A label applicator hangs in a stand's yoke by two pivots. One is in its main frame; this part provides the other, on the far side of the printer.

Datum: the pivot axis, 55 mm above the top of the base plate.
- The yoke's pivot is an M12 screw.
- The base is 6 mm plate. Two M6 screws come up through it, 13 mm ahead of the pivot and 79 mm behind it. The front one also passes through a 25 mm deep bar that brings the machine's weight across.
- Both screws lie 10 mm out from the printer's side. There are 20 mm between that side and the yoke arm.
- Load: half of a 65 kg machine, about 320 N, pulling the base down from the pivot.
- Indoor packing hall, sometimes damp.
- 150 a year.

The part is a hanger: the pivot holds it up and two screws pull down on its foot. A flat plate does this, so it is cut by laser from 12 mm 6061 and anodised.

Twelve millimetres gives the M12 pivot one diameter of thread. It also leaves 3 mm of metal on each side of the M6 threads tapped up into the lower edge. The front screw is close to the pivot and takes 79/92 of the load, about 275 N, which is little for an M6. It is also the one that passes through the bar.

The plate is 120 mm wide and rises 246 mm, with 25 mm corners cut off the top. Above the pivot little load remains, so a milled pocket of 96 x 136 mm, 8 mm deep, takes out 0.28 kg and leaves a 4 mm web. The pocket starts 23 mm above the pivot hole's edge, so the thread keeps its full length.

The model, in CadQuery:

```python
"""Side cheek.

The origin is the middle of the foot, halfway through the plate's thickness; the pivot axis lies at y = -39, z = 55.
x points to the printer, y to the machine's rear and z up. The y values in the constants count from the printer's front.
"""

import cadquery as cq

YOKE = (385, 55)  # the stand's yoke pivots on an M12 in the upright and one in the cheek
BASE_SEAM = 361
BAR_ROWS = (-11, 11)
CHEEK_POCKET = (96, 136, 8)
CHEEK_POCKET_Z = 152
CHEEK_Y = 424
CHEEK_T = 12
CHEEK_W = 120
CHEEK_H = 246
CHEEK_SCREW_Y = (BASE_SEAM + BAR_ROWS[1], 464)
PITCH = {3: 0.5, 4: 0.7, 5: 0.8, 6: 1, 8: 1.25, 10: 1.5, 12: 1.75}


def tap(size, depth, spots):
    """Blind threads, with the tap drill three pitches deeper."""
    pitch = PITCH[size]
    foot = cq.Workplane("XY").pushPoints(spots)
    thread = foot.circle(size / 2).extrude(depth)
    core = foot.circle((size - pitch) / 2).extrude(depth + 3 * pitch)
    return thread.union(core)


w = CHEEK_W / 2
part = (
    cq.Workplane("YZ")
    .polyline([(-w, 0), (w, 0), (w, CHEEK_H - 25), (w - 25, CHEEK_H), (25 - w, CHEEK_H), (-w, CHEEK_H - 25)])
    .close()
    .extrude(CHEEK_T / 2, both=True)
)

pivot = (
    cq.Workplane("YZ")
    .center(YOKE[0] - CHEEK_Y, YOKE[1])
    .circle(12 / 2)
    .extrude(CHEEK_T, both=True)
)

pocket = (
    cq.Workplane("YZ", origin=(CHEEK_T / 2, 0, CHEEK_POCKET_Z))
    .rect(*CHEEK_POCKET[:2])
    .extrude(-CHEEK_POCKET[2])
    .edges("|X")
    .fillet(12)
)

screws = tap(6, 16, [(0, y - CHEEK_Y) for y in CHEEK_SCREW_Y])

result = part.cut(pivot).cut(pocket).cut(screws)
```
